At the end of each arm of a delivery multirotor sits a motor, with its speed controller beneath. This part carries both. Datum: where the motor's axis meets the arm tube's; x outward along the tube, z up.
- Arm tube: outside 25, ending at x −31. A 3 mm pin from below at x −65 must set the motor upright.
- Motor: base at z 4, four M3 screws on a 25 circle, each in a 5 mm bush that takes the clamping. The turning bell is 46.4 across. Three wires leave downward near x 17.
- Speed controller: potted against rain, x −24 to 17, 22 wide, z −2 to −8; it must come out without tools.
- A lower shell, with drains in its bottom, meets this part at z 0, with M2.5 threads at (−40, ±16.5) and (32, 0).
- 19 N of thrust, 0.55 N m about the motor's axis, rain, and little drag.
- 300 a year; no budget for moulds.

Hooks, ribs and a thin streamlined skin in one part, without a mould, mean PA12 powder printing.

The skin is 1.2 thick, lofted from a 60 wide chine up to z 15. The motor stands in a round well of 48.6, which leaves 1.1 round the bell. The well's floor is 2.5 thick, with four holes for the bushes and four slots that pass wires, air and rain.

A closed collar, 30 across, grips the tube from x −74 and runs on as a half saddle to its end, so 43 mm can be bonded. The pin's hole is drilled afterwards in a jig that takes the pod by its motor seat, so print error doesn't tilt the rotor. The program shows this hole finished; it must be left out of the print, or the drill follows the printed hole.

Below the floor the controller lies on two ribs between end stops, and two snap hooks hold it by its sides. The three screws sink into counterbores, so no heads stand in the air flow.

The part in CadQuery (millimetres):

```python
"""Pod top."""

import math
import cadquery as cq

PIN_D = 3
LEAD_IN = 0.5
SEAT_PLAY = 0.4  # of a tube in a printed bore
ARM_D = 25
WIRE_WAY = 20
POD_TOP = 15
POD_WALL = 1.2
CHINE = (0, [(44, 0), (34, 17), (15, 28), (-5, 30), (-28, 27), (-46, 22), (-57, 17)])
POD_UPPER = [CHINE, (8, [(40, 0), (30, 16), (13, 26.5), (-5, 28.5), (-28, 25), (-46, 19), (-57, 14)]),
             (POD_TOP, [(33, 0), (25, 13), (10, 22), (-5, 24), (-28, 19), (-46, 12), (-57, 7)])]
COLLAR_D, COLLAR_FROM, COLLAR_TO = 30, -74, -56
TUBE_END, PIN_X = -31, -65
POD_SCREWS, POD_BOSS_D, POD_SCREW_SEAT = [(-40, -16.5), (-40, 16.5), (32, 0)], 7.5, 3
WELL_D, WELL_FLOOR, MOTOR_Z = 48.6, 2.5, 4
BUSH_D = 5
PHASE_X = 17
ESC_FROM, ESC_TO, ESC_W, ESC_TOP, ESC_H = -24, 17, 22, -2, 6
ESC_HOOK_W, ESC_HOOK_T, ESC_BARB = 8, 1.2, 0.5
MOTOR_PCD = 25
SIDES = (-1, 1)


def pod_body(rows, wall=0):
    """Half a pod, lofted from the chine through its plans; with wall, the room inside."""
    wires = []
    for k, (z, points) in enumerate(rows):
        level = z - math.copysign(wall, z) * (k == len(rows) - 1)
        plan = [(x - 1.4 * wall * x / 44 if x > 0 else max(x, -57 + 2 * wall), max(y - 1.1 * wall, 0)) for x, y in points]
        flanks = [cq.Edge.makeSpline([cq.Vector(x, side * y, level) for x, y in plan]) for side in SIDES]
        wires.append(cq.Wire.assembleEdges([*flanks, cq.Edge.makeLine(flanks[0].endPoint(), flanks[1].endPoint())]))
    return cq.Workplane(obj=cq.Solid.makeLoft(wires))


def pod_half(rows):
    """The shell with its three screw bosses and the saddle for the tube."""
    side = math.copysign(1, rows[-1][0])
    room = (
        pod_body(rows, POD_WALL)
        .cut(cq.Workplane().pushPoints(POD_SCREWS).circle(POD_BOSS_D / 2).extrude(25, both=True))
        .cut(cq.Workplane(origin=(POD_SCREWS[0][0], 0, 0)).box(3, 70, 50))
        .cut(cq.Workplane(origin=(POD_SCREWS[2][0] + 10, 0, 0)).box(20, 3, 50))
    )
    r = ARM_D / 2 + 1.8
    saddle = (
        cq.Workplane("YZ", origin=(COLLAR_TO, 0, 0))
        .moveTo(-r, 0)
        .threePointArc((0, side * r), (r, 0))
        .close()
        .extrude(TUBE_END + POD_WALL - COLLAR_TO)
    )
    return pod_body(rows).cut(room).union(saddle)


def tube_seat():
    bore = (ARM_D + SEAT_PLAY) / 2
    return (
        cq.Workplane()
        .polyline([(TUBE_END + 3, 0), (TUBE_END + 3, WIRE_WAY / 2), (TUBE_END, WIRE_WAY / 2), (TUBE_END, bore),
                   (COLLAR_FROM + LEAD_IN, bore), (COLLAR_FROM - 1, bore + LEAD_IN + 1), (COLLAR_FROM - 1, 0)])
        .close()
        .revolve(360, (0, 0, 0), (1, 0, 0))
    )


floor, side, under = MOTOR_Z - WELL_FLOOR, ESC_W / 2 + 0.1, ESC_TOP - ESC_H

collar = (
    cq.Workplane()
    .polyline([(COLLAR_FROM, 0), (COLLAR_TO - 0.2, 0), (COLLAR_TO - 0.2, COLLAR_D / 2),
               (COLLAR_FROM + 1, COLLAR_D / 2), (COLLAR_FROM, COLLAR_D / 2 - 1)])
    .close()
    .revolve(360, (0, 0, 0), (1, 0, 0))
)
pod = pod_half(POD_UPPER).union(collar).cut(tube_seat())

well_floor = cq.Workplane(origin=(0, 0, floor))
well = well_floor.circle(WELL_D / 2 + POD_WALL).extrude(POD_TOP - floor)
# the speed controller lies on these ribs
ribs = (
    cq.Workplane(origin=(0, 0, floor))
    .pushPoints([(-12, 0), (12, 0)])
    .rect(2, 8)
    .extrude(-(floor - ESC_TOP))
)
# and between these stops
stops = (
    cq.Workplane(origin=(0, 0, floor))
    .pushPoints([(ESC_FROM - 0.7, 0), (ESC_TO + 0.7, 9), (ESC_TO + 0.7, -9)])
    .rect(1.2, 3)
    .extrude(-(floor - ESC_TOP + 1.2))
)
# two hooks hold it, and let it go when the motor is changed
hook = (
    cq.Workplane("YZ")
    .polyline([(side, floor), (side, under), (side - 0.1 - ESC_BARB, under), (side + 0.2, under - 1.5),
               (side + ESC_HOOK_T, under - 1.5), (side + ESC_HOOK_T, floor)])
    .close()
    .extrude(ESC_HOOK_W / 2, both=True)
)
pod = pod.union(well).union(ribs).union(stops).union(hook).union(hook.mirror("XZ"))

# a pin clocks the pod on the tube
pod = pod.cut(cq.Workplane(origin=(PIN_X, 0, 0)).circle(PIN_D / 2).extrude(-COLLAR_D))
pod = pod.cut(cq.Workplane(origin=(0, 0, MOTOR_Z)).circle(WELL_D / 2).extrude(POD_TOP))

# phase wires, air and rain pass through the slots
openings = (
    cq.Workplane(origin=(0, 0, MOTOR_Z))
    .circle(5)
    .polarArray(MOTOR_PCD / 2, 45, 360, 4)
    .circle(BUSH_D / 2 + 0.1)
    .polarArray(PHASE_X + 1, 0, 360, 4)
    .slot2D(14, 6, 90)
    .extrude(-WELL_FLOOR)
)
pod = (
    pod.cut(openings)
    .cut(cq.Workplane().pushPoints(POD_SCREWS).circle(1.45).extrude(POD_TOP))
    .cut(cq.Workplane(origin=(0, 0, POD_SCREW_SEAT)).pushPoints(POD_SCREWS).circle(2.5).extrude(POD_TOP))
)

result = pod
```
